Your part is the magnet body of a spring-applied brake, fixed inside a motor's rear bracket. Its seat on the bracket is the datum; forward is toward the armature.
- Bracket: 97 H8 pilot bore, three M4 screws at 43 mm radius (15°, 135°, 255°, seen from behind), and a 3 mm dowel at 180° on the same radius.
- In front, three posts are screwed on at the same places as the M4 screws.
- A bearing, 42 mm across, starts 0.5 mm behind the seat. Stay at least 1 mm clear of it.
- A 24.8 mm shaft runs through.
- Coil: 50.2 to 75.8 mm across, 11 long, with two leads going outward.
- Nine springs, 7 mm across, 11.75 long when fitted, push the armature away across a 0.25 mm gap with 420 N. The magnet must beat them at 21.6 V with a hot coil.

4,000 a year.

The body carries the coil's flux, so it is soft magnetic steel: S235, turned from a sawn slug, with groove, pockets and holes milled.

The coil groove runs from 50 to 76 mm across and is 11.5 deep. With 17 mm of length that leaves a 5.5 mm floor, or 2π × 25 × 5.5 = 864 mm² where the flux turns out of the inner pole. The bore is 28 mm, 1.6 clear of the shaft all round.

Nine pockets, 7.5 across and 11.5 deep, lie outside the coil at 43 mm radius, three between each pair of screws. Three M4 threads run right through and take a screw from each end. A slot 5 mm wide lets the leads out.

The back is recessed 1 mm over 46 mm, which leaves 1.5 to the bearing. The dowel hole is 3.2 mm, since the pilot does the centring.

CAD program (CadQuery, mm):

```python
"""Brake body."""

from math import cos, radians, sin
import cadquery as cq

LEAD_IN = 0.5
PIN_D = 3
BRAKE_D = 97
BRAKE_BORE = 28
BRAKE_L = 17
BRAKE_COIL_R, BRAKE_COIL_DEPTH, BRAKE_LEAD_W = (25, 38), 11.5, 5
BRAKE_R, BRAKE_RELIEF = 43, 0.25
BRAKE_RECESS_D, BRAKE_RECESS = 46, 1  # in its back: 1.5 clear of the rear bearing, of which tolerances and heat may take 0.5
BRAKE_PIN_ANGLE, BRAKE_PIN_PLAY = 180, 0.2
BRAKE_SCREW_ANGLES = [15, 135, 255]
SPRING_ANGLES = [a + 30 * k for a in BRAKE_SCREW_ANGLES for k in (1, 2, 3)]
SPRING_POCKET_D, SPRING_POCKET = 7.5, 11.5
BRAKE_PILOT_PLAY = 0.07  # H8/f8


def polar(r, angle):
    return r * cos(radians(angle)), r * sin(radians(angle))


BRAKE_SECTION = [  # z = 0 is the pole face
    (BRAKE_BORE / 2, 0.3),
    (BRAKE_BORE / 2 + 0.3, 0),
    (BRAKE_D / 2 - BRAKE_RELIEF - LEAD_IN, 0),
    (BRAKE_D / 2 - BRAKE_RELIEF, LEAD_IN),
    (BRAKE_D / 2 - BRAKE_RELIEF, BRAKE_L / 2),
    ((BRAKE_D - BRAKE_PILOT_PLAY) / 2, BRAKE_L / 2 + 1),
    ((BRAKE_D - BRAKE_PILOT_PLAY) / 2, BRAKE_L - 0.8),  # pilot in the rear bracket
    ((BRAKE_D - BRAKE_PILOT_PLAY) / 2 - 0.8, BRAKE_L),
    (BRAKE_RECESS_D / 2, BRAKE_L),
    (BRAKE_RECESS_D / 2 - BRAKE_RECESS, BRAKE_L - BRAKE_RECESS),
    (BRAKE_BORE / 2 + 0.3, BRAKE_L - BRAKE_RECESS),
    (BRAKE_BORE / 2, BRAKE_L - BRAKE_RECESS - 0.3),
]

coil = cq.Workplane("XY").circle(BRAKE_COIL_R[1]).circle(BRAKE_COIL_R[0]).extrude(BRAKE_COIL_DEPTH)
leads = (  # way out for the coil's leads
    cq.Workplane("XY")
    .center(BRAKE_R, 0)
    .rect(BRAKE_D / 2 - BRAKE_COIL_R[1] + 4, BRAKE_LEAD_W)
    .extrude(BRAKE_LEAD_W)
)
spring_pockets = (
    cq.Workplane("XY")
    .pushPoints([polar(BRAKE_R, a) for a in SPRING_ANGLES])
    .circle(SPRING_POCKET_D / 2)
    .extrude(SPRING_POCKET)
)
screw_holes = (  # M4, for a screw from each side
    cq.Workplane("XY")
    .pushPoints([polar(BRAKE_R, a) for a in BRAKE_SCREW_ANGLES])
    .circle(4 / 2)
    .extrude(BRAKE_L)
)
pin_hole = (
    cq.Workplane("XY")
    .pushPoints([polar(BRAKE_R, BRAKE_PIN_ANGLE)])
    .circle((PIN_D + BRAKE_PIN_PLAY) / 2)
    .extrude(BRAKE_L)
)

result = (
    cq.Workplane("XZ")
    .polyline(BRAKE_SECTION)
    .close()
    .revolve(360, (0, 0, 0), (0, 1, 0))
    .cut(coil)
    .cut(leads)
    .cut(spring_pockets)
    .cut(screw_holes)
    .cut(pin_hole)
)
```
